Two 3 mm side plates form the hollow boom of a model excavator, and short cross pieces keep them parallel, with their inner faces 20 mm apart. At each place both plates have a slot of 4.9 x 2.9 mm, its long side across the boom, which is at least 15 mm deep there. A 4 mm water tube runs lengthwise between the plates, its centre 8.5 mm from the middle of the slot at the tightest place. Screws elsewhere clamp the plates together, so the piece works in compression and against racking. Pupils push it in by hand, without glue, and the outside of the boom should stay flush. Four to a kit make 40,000 a year. Each batch of plywood is measured, and the cutting programs are posted again with its true thickness.

This piece sets a distance, so its shoulders matter most. The body is 20 mm long between shoulders, and a tongue at each end passes through the side plate and ends flush with it, 26 mm overall.

I make it 9 mm deep. That leaves a 2 mm shoulder on each side of the 5 mm tongue to bear on the plate and resist racking. Its edge lies 4.5 mm from the slot's middle and the tube's edge 6.5 mm, so the tube passes with 2 mm to spare.

Laser-cut 3 mm plywood gives tongues of 5 x 3 mm, 0.1 mm larger than the slots each way, which hold by friction while the boom is being closed. Sheet sold as 3 mm can be off by more than that 0.1 mm, so T and the slots must follow the thickness measured for each batch. BOOM_W must follow too, as 20 mm plus twice T: with 3.2 mm sheet it is 26.4 mm, for at 26 mm the body would shrink to 19.6 mm. Chamfers of 0.4 mm at the corners help them start. The piece is symmetrical, so it can't be put in the wrong way round.

The part in CadQuery (millimetres):

```python
"""Boom spacer."""

import cadquery as cq

T = 3  # plywood
LEAD_IN = 0.4  # chamfer on the tabs' corners
TAB = 5  # width of the tongues
BOOM_W = 26
SPACER_DEPTH = 9


def tab(width, height):
    """A tongue with lead-ins at its corners; it may run through a plate and stand out at both sides."""
    return (
        cq.Workplane("XY")
        .rect(width, height)
        .extrude(T)
        .edges("|Z")
        .chamfer(LEAD_IN)
    )


width = BOOM_W

plate = (
    cq.Workplane("XY")
    .rect(width - 2 * T, SPACER_DEPTH)
    .extrude(T)
    .union(tab(width, TAB))
)

result = plate
```
